A toy hand's thumb needs a joint piece with two square axes: it swivels in a catch on the frame, and the thumb's base spreads on it. Datum: spread axis Z, mid-plane; mm.

Catch: swivel axis parallel to X at y 34. Bore 6.65 from x −35.5 (open end) to −28.5, then 10.25 to a face at −17.5. The face has eleven notches, 16° apart, 0.7 deep, 6.9 to 10.8 from the axis, and, centred opposite them, a stop race of radius 8.3, 2.5 deep, 185° long. An ST2.2 × 6.5 tapping screw with an 8.4 washer head goes in at the open end.

Base: plates 17 apart. Two 45° cones face each other, radius 5.3 at 0.2 from the mid-plane growing to 7.4, then hubs of 15. A sprung pawl, 15 wide, works at radius 14.5, between 179° and 239° from X, in 10° steps. On the +Z plate a 30° lug, 2.4 high, 7 to 9.5 from the axis, must stop at 218° and 308°.

Hold 0.5 N m in swivel, 2 N m in spread. 100,000 yearly.

Both axes need clicks and stops, and moulding puts them all in one ABS piece.

The stub steps from 6.4 to 10 mm to suit the catch's bore. It is hollow, so the wall stays even, and the core also forms the pilot for a wide-headed screw that holds it in at the open end. A 24° key on the stub runs in the race and limits the swivel to 160°.

The swivel's click is a leaf of the arm itself, 3 mm thick at the root, with a ridge that rides 0.6 mm out of the notches. The ridge acts 14.7 mm from the root, so the strain is about 1.5 × 3 × 0.6 / 14.7² = 1.2%.

The eye is 19 mm across and 16.4 mm wide, with 45° seats that take up the cones' play. Part of its rim grows to a radius of 14.5 mm and carries seven notches for the pawl. A recess in its +Z face ends the lug's travel. The 8 mm arm between is cored from both sides.

CAD program (build123d, mm):

```python
"""Thumb plug. Drawn in the thumb's plane. Its stub swivels in the catch, where a leaf clicks on the wheel; its eye and notched rim set the thumb's spread."""

import math
from build123d import *

DRAFT = 1.0  # on every wall that is deeper than SHALLOW
SHALLOW = 3.0
GAP = 0.3  # between faces that pass each other
CLICK = 0.6  # a click's nominal lift; the rim's notches are cut 0.15 deeper, and flanks stand at 55 to 58 degrees
PILOT = 1.7
END_PLAY = 0.15
THUMB_X = -28.5
THUMB_REACH = 34
SWIVEL_FROM = -64
SWIVEL_STEP = -57
SWIVEL_TO = -46
SWIVEL_STUB = (6.4, 10)
SWIVEL_WHEEL = 10.5
SWIVEL_KEY = 12
SWIVEL_LEAF, PLUG_HALF = (3, 10.5, 26.6), 4  # the leaf's thickness, root and tip; it holds 0.5 N m, and the grip has no moment about this axis
THUMB_HEADING = 243
PIVOT_CLICKS, PIVOT_HUB, PIVOT_EYE, BASE_IN = range(-10, 51, 10), 15, 19, 8.5
PIVOT_CONE = 5.1
PIVOT_LUG = 15
PIVOT_WHEEL = 14.5
PIVOT_PAWL = -54
PAWL_HALF = 7.5


def polar(radius, angle, origin=(0, 0)):
    return origin[0] + radius * math.cos(math.radians(angle)), origin[1] + radius * math.sin(math.radians(angle))


SIDE, FRONT = Plane.XZ, Plane.YZ


def outline(*corners):
    """A flat face through corners (x, y) or (x, y, radius)."""
    if sum(a[0] * b[1] - a[1] * b[0] for a, b in zip(corners, corners[1:] + corners[:1])) < 0:
        corners = corners[::-1]
    points, bends = [Vector(*c[:2]) for c in corners], []
    for k, (point, corner) in enumerate(zip(points, corners)):
        if len(corner) == 2:
            bends.append((point, None, point))
            continue
        a, b = (points[k - 1] - point).normalized(), (points[(k + 1) % len(points)] - point).normalized()
        half = math.radians(a.get_angle(b)) / 2
        reach = corner[2] / math.tan(half)
        bends.append((point + a * reach, point + (a + b).normalized() * (corner[2] / math.sin(half) - corner[2]), point + b * reach))
    edges = []
    for (start, middle, end), following in zip(bends, bends[1:] + bends[:1]):
        if middle is not None:
            edges.append(Edge.make_three_point_arc(start, middle, end))
        if (following[0] - end).length > 1e-6:
            edges.append(Edge.make_line(end, following[0]))
    return Face(Wire(edges))


def disc(centre, d):
    return Face(Wire.make_circle(d / 2, Plane((*centre, 0))))


def wedge(radius, start, end, origin=(0, 0)):
    a, m, b = (polar(radius, t, origin) for t in (start, (start + end) / 2, end))
    return Face(Wire([Edge.make_line(origin, a), Edge.make_three_point_arc(a, m, b), Edge.make_line(b, origin)]))


def arc_slot(radius, start, end, width):
    spot = lambda r, t: polar(radius + r * width / 2, t)
    arcs = [(spot(1, start), spot(1, (start + end) / 2), spot(1, end)), (spot(1, end), polar(width / 2, end + 90, spot(0, end)), spot(-1, end)),
            (spot(-1, end), spot(-1, (start + end) / 2), spot(-1, start)), (spot(-1, start), polar(width / 2, start - 90, spot(0, start)), spot(1, start))]
    return Face(Wire([Edge.make_three_point_arc(*arc) for arc in arcs]))


def symmetric(*corners):
    """The face whose upper half these corners give."""
    return outline(*corners, *((x, -y, *r) for x, y, *r in corners[::-1] if y))


def slab(face, low, high, plane=Plane.XY):
    return plane.location * Solid.extrude(Pos(0, 0, low) * face.face(), (0, 0, high - low))


def prism(face, start, end, plane=Plane.XY, draft=DRAFT):
    """An extrusion that narrows from start to end by the draft."""
    solid = slab(face, start, end)
    if abs(end - start) > SHALLOW + 1e-6:
        walls = [f for f in solid.faces() if abs(f.normal_at().Z) < 0.5]
        solid = solid.draft(walls, Plane((0, 0, start), z_dir=(0, 0, end - start)), draft)
    return plane.location * solid


def lens(face, low, parting, high, plane=Plane.XY, draft=DRAFT):
    """An extrusion that is drafted both ways from the mould's parting."""
    return prism(face, parting, low, plane, draft) + prism(face, parting, high, plane, draft)


def spun(*corners, axis=Axis.X):
    """Revolved about X from corners (x, radius), or about Z from corners (radius, z)."""
    return Solid.revolve(outline(*corners) if axis == Axis.X else SIDE.location * outline(*corners), 360, axis)


def pocket(face, mouth, floor, plane=Plane.XY, draft=DRAFT):
    cut(*[prism(f, mouth, floor, plane, draft) for f in (face if isinstance(face, list) else face.faces())])


def cut(*solids):
    add(list(solids), mode=Mode.SUBTRACT)


def plug_core():
    """The stepped pin that hollows the plug's stub and forms its screw's pilot."""
    end, step = SWIVEL_FROM - THUMB_X - 1, SWIVEL_STEP - THUMB_X + 2.2
    return Pos(0, THUMB_REACH) * spun((end, 0), (end, PILOT / 2 - 0.05), (step, PILOT / 2 + 0.05), (step, 2.2), (40, 2.9), (40, 0))


end, step, face = (x - THUMB_X for x in (SWIVEL_FROM, SWIVEL_STEP, SWIVEL_TO))
(small, large), (thick, root, tip), hub = SWIVEL_STUB, SWIVEL_LEAF, SWIVEL_STUB[1] / 2 + 1.6
first, last = (THUMB_HEADING + PIVOT_PAWL + PIVOT_CLICKS[k] for k in (0, -1))
leaf, spine, rib = face + END_PLAY, face + END_PLAY + thick + 1.2, THUMB_REACH - hub - 1
with BuildPart() as plug:
    arm = outline((-8, 3.8), (leaf, 4.4, 1), (leaf, tip), (leaf + 0.65 * thick, tip), (leaf + thick, root, 0.55), (spine, root, 0.55), (spine, THUMB_REACH), (-3, THUMB_REACH), (-3, 14, 8), (2, 8))
    add(lens(arm, -PLUG_HALF, 0, PLUG_HALF))
    add(Pos(face, 0) * slab(symmetric((-CLICK - 0.05, 0.12), (0.3, 0.78)), -tip, SWIVEL_WHEEL - 0.4 - THUMB_REACH, SIDE))
    add(Pos(0, THUMB_REACH) * spun((end - 0.1, 0), (end - 0.1, small / 2 - 0.3), (end + 0.4, small / 2), (step + GAP, small / 2), (step + GAP, large / 2 - 0.4), (step + GAP + 0.5, large / 2),
                                   (face, large / 2), (face, hub), (-4, hub), (-2, 2.7), (-2, 0)))
    add(slab(wedge(8, -SWIVEL_KEY, SWIVEL_KEY, (THUMB_REACH, 0)), face - 2.3, face + 2, FRONT))
    add(lens(disc((0, 0), PIVOT_EYE), GAP - BASE_IN, 0, BASE_IN - GAP))
    add(lens(wedge(PIVOT_WHEEL, first - 7, last + 7), -PAWL_HALF, 0, PAWL_HALF, draft=0.6))
    notch = symmetric((PIVOT_WHEEL - CLICK - 0.15, 0.12), (PIVOT_WHEEL + 0.1, 0.65))
    cut(*[Rot(0, 0, THUMB_HEADING + PIVOT_PAWL + spread) * lens(notch, -BASE_IN, 0, BASE_IN, draft=-0.6) for spread in PIVOT_CLICKS])
    for way in (1, -1):
        pocket(outline((spine + 0.6, 6.2, 0.5), (-8.8, 6, 0.5), (-5.2, 9.4, 1), (-5.2, rib, 1), (spine + 2.4, rib, 1), (spine + 2.4, root - 1), (spine + 0.6, root - 2.6, 0.5)), way * (PLUG_HALF + 0.1), way * 1.2)
        pocket(arc_slot(10.7, first + 8, last - 8, 2.2), way * BASE_IN, way * 1.2)
    bore = [(PIVOT_CONE + 0.6, 0.6), (PIVOT_HUB / 2 + 0.1, PIVOT_HUB / 2 + 0.1 - PIVOT_CONE), (PIVOT_HUB / 2 + 0.2, BASE_IN), (0, BASE_IN)]
    cut(spun(*bore, *((r, -z) for r, z in bore[::-1]), axis=Axis.Z), plug_core())
    # the lug of the thumb's base runs in this notch
    pocket(wedge(10.7, THUMB_HEADING + PIVOT_CLICKS[0] - PIVOT_LUG - 0.5, THUMB_HEADING + PIVOT_CLICKS[-1] + PIVOT_LUG + 0.5), BASE_IN, BASE_IN - 2.8)

result = plug.part
```
